- Closes the top of a car charger's retractor mast and carries two ropes, each 4 mm, that take back charging cords.
- Datum: centre of the mast's end face; X sideways, Y back, Z up.
- Mast: side walls are arcs of 57 mm inside radius about X ±12, 3 mm thick. Guide ribs inside stand at X ±43. A 5 mm hole pierces each side at Z -13, 25.5° round its arc toward the back.
- Each rope starts at an 8 mm bead at X ±24, rises from its weight at X ±62, crosses a pulley (43 mm across, 10 mm wide, 6 mm pin) and leaves at X ±100 through a guide with a 12 mm shank. A third rope's bead sits at X 0.
- Rope pull: 26 N, and 35 N beyond the guide, with its friction. The 5.3 kg weights stop against this part at Z -25.
- Cover: 218 × 102 mm inside; screw posts end at X ±69, Y ±28, Z 43; ribs over the pulleys end at Z 48.5. Further ribs reach down to Z 22.5 at X ±81, from Y ±9.7 to ±18, and keep the pulleys' pins from working out.
- Outdoors, -30 to 50 °C; 4,000 a year.

Two ropes hang from this part and two weights stop against it, so it is moulded in glass-filled nylon, which holds pressed pins and takes threads.

A 3 mm floor rests on the mast's end. Below it, a 25 mm spigot fits the side walls with 0.2 mm of play. It is cut away between X -46 and 46, where it would hit the guide ribs; the weights stop on what remains. Set screws through the mast's holes thread into it.

Cheeks 4 mm thick at the foot hold each pulley's pin at Z 25.5, which leaves 1 mm under the rim. The pin's load is 2 × 26 = 52 N, or 52 / (2 × 6 × 3.5) = 1.2 MPa on the cheeks. Ribs tie the cheeks to the posts, and 10 mm ribs run beside the rope anchors.

The four posts are hollow, so the cover's screws go in from below. The holes for pins and set screws lie across the mould's draw; they are drilled afterwards, which saves slides.

CAD program (CadQuery, mm):

```python
"""Mast cap base."""

from math import cos, radians, sin, sqrt, tan
import cadquery as cq

SIDES = (1, -1)
WALL, DRAFT, RIB, RIB_DRAFT, ROOT_R = 3, 1, 1.8, 0.6, 0.7  # mouldings
CLEAR = {2.9: 3.2, 3.5: 4, 4: 4.5, 4.2: 4.6, 5: 5.5, 6: 6.6}
MAST_HALF_W = 72
MAST_R = 60
MAST_WALL = 3
SIGN_BED = 40
WEIGHT_X = 43
RIB_T = 3
PULLEY_R = 19
PULLEY_W = 10
PIN_D = 6
TOP_CHEEK = PULLEY_W / 2 + 4.3
TOP_PIN_PRESS = 0.05
ROPE_D = 4
ROPE_HOLE = 5
FAIRLEAD_HOLE = 12
FAIRLEAD_SEAT = 5.5
ROPE_X, ANCHOR_X, TOP_PULLEY_X, TOP_PULLEY_H = WEIGHT_X + 3 * PULLEY_R, WEIGHT_X - PULLEY_R, WEIGHT_X + 2 * PULLEY_R, 25.5
TOP_HALF_W = 112
TOP_HALF_D = 54
TOP_END = 21
TOP_CORNER = 12
SPIGOT_L, SET_ANGLE, SET_DOWN, TOP_POST = 25, 25.5, 13, 43
TOP_SCREWS = [(a * 69, b * 28) for a in SIDES for b in SIDES]
SPIGOT_HALF = 33
CHEEK_HALF = 11
CHEEK_TIE = 9


def lean(length, angle=DRAFT):
    return length * tan(radians(angle))


def set_seat(s):
    """Plane on the mast's side arc, facing outward, for a set screw."""
    out_x, out_y = s * cos(radians(SET_ANGLE)), sin(radians(SET_ANGLE))
    origin = (s * (MAST_HALF_W - MAST_R) + MAST_R * out_x, MAST_R * out_y, -SET_DOWN)
    return cq.Plane(origin=origin, xDir=(0, 0, 1), normal=(out_x, out_y, 0))


def holes(places, z0, z1, d):
    return cq.Workplane(origin=(0, 0, z0)).pushPoints(places).circle(d / 2).extrude(z1 - z0)


def bosses(places, root, tip, d):
    """Drafted bosses or cored holes, d across at the tip."""
    cone = cq.Solid.makeCone(d / 2 + lean(tip - root, RIB_DRAFT), d / 2, tip - root)
    return cq.Workplane(origin=(0, 0, root)).pushPoints(places).eachpoint(lambda loc: cone.moved(loc), True)


def ribs(centres, size_x, size_y, root, tip):
    """Drafted ribs, size_x by size_y at the root."""
    return cq.Workplane(origin=(0, 0, root)).pushPoints(centres).rect(size_x, size_y).extrude(tip - root, taper=RIB_DRAFT)


def blend(part, z, r=ROOT_R):
    """Rounds the roots of the ribs and bosses that stand clear of the rim on the floor at height z."""
    floors = (
        part.faces("|Z")
        .filter(lambda face: abs(face.Center().z - z) < 0.01)
        .sort(lambda face: face.BoundingBox().DiagonalLength)
        .vals()
    )
    roots = floors[-1].innerWires() + [face.outerWire() for face in floors[:-1]]
    return part.newObject([edge for wire in roots for edge in wire.Edges()]).fillet(r)


def barrel(inset, half, z):
    """The mast's two side arcs, cut off flat in front and behind."""
    r, centre = MAST_R - inset, MAST_HALF_W - MAST_R
    a = centre + sqrt(r * r - half * half)
    return (
        cq.Workplane(origin=(0, 0, z))
        .moveTo(-a, -half)
        .lineTo(a, -half)
        .threePointArc((centre + r, 0), (a, half))
        .lineTo(-a, half)
        .threePointArc((-centre - r, 0), (-a, -half))
        .close()
    )


def top_plate(inset, thickness):
    w, d, end = TOP_HALF_W, TOP_HALF_D, TOP_END
    return (
        cq.Workplane()
        .moveTo(-w, -end)
        .threePointArc((0, -d), (w, -end))
        .lineTo(w, end)
        .threePointArc((0, d), (-w, end))
        .close()
        .offset2D(-inset)
        .extrude(thickness)
        .edges("|Z")
        .fillet(TOP_CORNER - inset)
    )


def cap_base_moulding():
    """Floor of the mast cap: spigot, pulley cheeks, rope anchors and the fairleads' seats."""
    outlets, tie = [(s * ROPE_X, 0) for s in SIDES], TOP_PULLEY_X - CHEEK_TIE

    spigot = (
        barrel(MAST_WALL + 0.2, SPIGOT_HALF, 0)
        .extrude(-SPIGOT_L, taper=RIB_DRAFT)
        .cut(barrel(MAST_WALL + WALL + 0.4, SPIGOT_HALF - WALL, -SPIGOT_L).extrude(SPIGOT_L, taper=RIB_DRAFT))
        .cut(
            cq.Workplane(origin=(0, 0, -SPIGOT_L))
            .rect(2 * (WEIGHT_X + RIB_T), 2 * SIGN_BED)
            .extrude(SPIGOT_L, taper=DRAFT)
        )
    )
    base = top_plate(WALL + 0.3, WALL).union(spigot)

    cheek_in = PULLEY_W / 2 + 0.3
    cheek_y = (cheek_in + TOP_CHEEK) / 2
    cheeks = (
        cq.Sketch()
        .push([(s * TOP_PULLEY_X, side * cheek_y) for s in SIDES for side in SIDES])
        .rect(2 * CHEEK_HALF, TOP_CHEEK - cheek_in)
        .reset()
        .vertices()
        .fillet(1)
    )
    base = base.union(
        cq.Workplane(origin=(0, 0, WALL))
        .placeSketch(cheeks)
        .extrude(TOP_PULLEY_H + 1.5 * PIN_D - WALL, taper=RIB_DRAFT)
    )

    tie_from, tie_to = TOP_CHEEK - 1, TOP_SCREWS[0][1]
    tie_places = [(s * tie, side * (tie_from + tie_to) / 2) for s in SIDES for side in SIDES]
    base = (
        base.union(ribs(tie_places, 2.2, tie_to - tie_from, WALL, TOP_PULLEY_H))  # ties the cheek to its post
        .union(ribs([(0, s * (TOP_CHEEK - 2)) for s in SIDES], 2 * tie, 2.2, WALL, WALL + 10))  # carries the ropes' anchors
        .union(ribs([(s * across, 0) for s in SIDES for across in (WEIGHT_X, ANCHOR_X / 2)], RIB, 2 * SIGN_BED, WALL, WALL + 7))
        .union(bosses(TOP_SCREWS, WALL, TOP_POST, 11.5))
    )
    base = blend(base, WALL)

    return (
        base.union(bosses(outlets, WALL, FAIRLEAD_SEAT, FAIRLEAD_HOLE + 4.6))
        .cut(holes(outlets, 0, FAIRLEAD_SEAT, FAIRLEAD_HOLE))
        .cut(holes([(s * (WEIGHT_X + PULLEY_R), 0) for s in SIDES], 0, WALL, ROPE_D + 2))
        .cut(holes([(k * ANCHOR_X, 0) for k in (-1, 0, 1)], 0, WALL, ROPE_HOLE))
        .cut(bosses(TOP_SCREWS, 0, TOP_POST - WALL, 7.6))
        .cut(holes(TOP_SCREWS, 0, TOP_POST, CLEAR[3.5]))
    )


base = cap_base_moulding().cut(
    cq.Workplane("XZ", origin=(0, 0, TOP_PULLEY_H))
    .pushPoints([(s * TOP_PULLEY_X, 0) for s in SIDES])
    .circle((PIN_D - TOP_PIN_PRESS) / 2)
    .extrude(TOP_CHEEK, both=True)
)
for s in SIDES:
    base = base.cut(cq.Workplane(set_seat(s)).circle(5 / 2).extrude(-9))  # tapped; the nylon grips the set screws' threads

result = base
```
